The body of a hand-pushed trolley runs inside a crane's rail. Datum: midway between the wheel axles, at their height; x towards the boom's tip.

- Rail: 56 mm wide inside, from z = -22.5 to 56.5, with a slot in its floor.
- Wheels: 8 mm axles at x = ±92; the wheels' inner faces are 30 mm apart.
- Rope sheaves: 55 mm in diameter, 17 mm wide with spacers, on 8 mm pins at x = ±48. The rope runs lengthwise at z = 24, and two falls hang down between the sheaves. Tension: up to 583 N.
- Pressed 5 mm pins at x = ±48, z = 31.5 keep the rope in its grooves.
- Two side rollers below: M8 screws at x = ±117.
- Hose arm: its face is at x = -158.7, with M5 screws at z = 7 and -9.
- A rubber buffer meets the front end at x = 130.
- 150 a year.

The sheaves, the rope and the wheels share one narrow line, so the body is a bar with its middle cut out. It is 27 mm wide, which leaves 1.5 mm to each wheel, and 57 mm high.

A 17.2 mm window takes both sheaves and lets the falls through. An open channel of the same width, from z = 16.5 upwards, lets the rope run out at both ends. Two walls of 4.9 mm remain. A sheave pin loads them with 583 × √2 = 825 N, or 10.5 MPa on the holes, which 6061 carries easily.

The window's 7 mm corners suit a stout cutter. Pin and axle holes are reamed right across the body in one pass each, so that sheaves and wheels stand parallel. The solid ends hold the M8 and M5 threads and take the buffer's knock.

The part in FreeCAD (millimetres):

```python
"""Trolley body."""

import FreeCAD as App
import Part
from FreeCAD import Vector

X, Y, Z = Vector(1, 0, 0), Vector(0, 1, 0), Vector(0, 0, 1)
SIDES = (-1, 1)
PLATE_6 = 6.35
# Thread: d, pitch, core
M5 = (5, 0.8, 4.2)
M8 = (8, 1.25, 6.8)


def tapped(at, along, thread, depth):
    """A tapped hole. It is drilled three pitches past the thread."""
    d, pitch, core = thread
    drilled = Part.makeCylinder(core / 2, depth + 3 * pitch, at, along)
    return drilled.fuse(Part.makeCylinder(d / 2, depth, at, along))


RIM = 3.5
SMALL_PITCH = 48
BALL_BORE = 8
BALL_W = 7
SHORT_SPACER = 5
NARROW_GAP = BALL_W + 2 * SHORT_SPACER + 0.2
DOWEL_D = 5
DOWEL_SEAT = 4.98
KEEPER_GAP = 1.5
KEEPER_Z = SMALL_PITCH / 2 + RIM + KEEPER_GAP + DOWEL_D / 2
TROLLEY_W, TROLLEY_NOSE, TROLLEY_TAIL, TROLLEY_BOTTOM, TROLLEY_TOP = 27, 130, 165 - PLATE_6, -18.5, 38.5
ROPE_CHANNEL_Z = 16.5
WHEEL_X = 92
SIDE_ROLLER_X = 117
WINDOW_X = 79
TOW_SCREWS = (-9, 7)
TROLLEY_HOLES = [
    *[Part.makeCylinder(BALL_BORE / 2, TROLLEY_W, Vector(s * x, -TROLLEY_W / 2, 0), Y)
      for s in SIDES for x in (SMALL_PITCH, WHEEL_X)],
    *[Part.makeCylinder(DOWEL_SEAT / 2, TROLLEY_W, Vector(s * SMALL_PITCH, -TROLLEY_W / 2, KEEPER_Z), Y)
      for s in SIDES],
    *[tapped(Vector(s * SIDE_ROLLER_X, 0, TROLLEY_BOTTOM), Z, M8, 16) for s in SIDES],
    *[tapped(Vector(-TROLLEY_TAIL, 0, z), X, M5, 12) for z in TOW_SCREWS],
]


def upright_edges(shape, x):
    """The edges along z at x."""
    return [e for e in shape.Edges
            if e.BoundBox.XLength < 0.001 and e.BoundBox.YLength < 0.001
            and abs(e.CenterOfMass.x - x) < 0.001]


body = Part.makeBox(TROLLEY_TAIL + TROLLEY_NOSE, TROLLEY_W, TROLLEY_TOP - TROLLEY_BOTTOM,
                    Vector(-TROLLEY_TAIL, -TROLLEY_W / 2, TROLLEY_BOTTOM))
body = body.makeFillet(1, upright_edges(body, -TROLLEY_TAIL))
body = body.makeFillet(2, upright_edges(body, TROLLEY_NOSE))

window = Part.makeBox(2 * WINDOW_X, NARROW_GAP, 2 * TROLLEY_W,
                      Vector(-WINDOW_X, -NARROW_GAP / 2, -TROLLEY_W))
window = window.makeFillet(7, upright_edges(window, -WINDOW_X) + upright_edges(window, WINDOW_X))
body = body.cut(window)

channel = Part.makeBox(2 * TROLLEY_TAIL, NARROW_GAP, TROLLEY_TOP - ROPE_CHANNEL_Z,
                       Vector(-TROLLEY_TAIL, -NARROW_GAP / 2, ROPE_CHANNEL_Z))
body = body.cut(channel)

for hole in TROLLEY_HOLES:
    body = body.cut(hole)

result = body.removeSplitter()
Part.show(result)
```
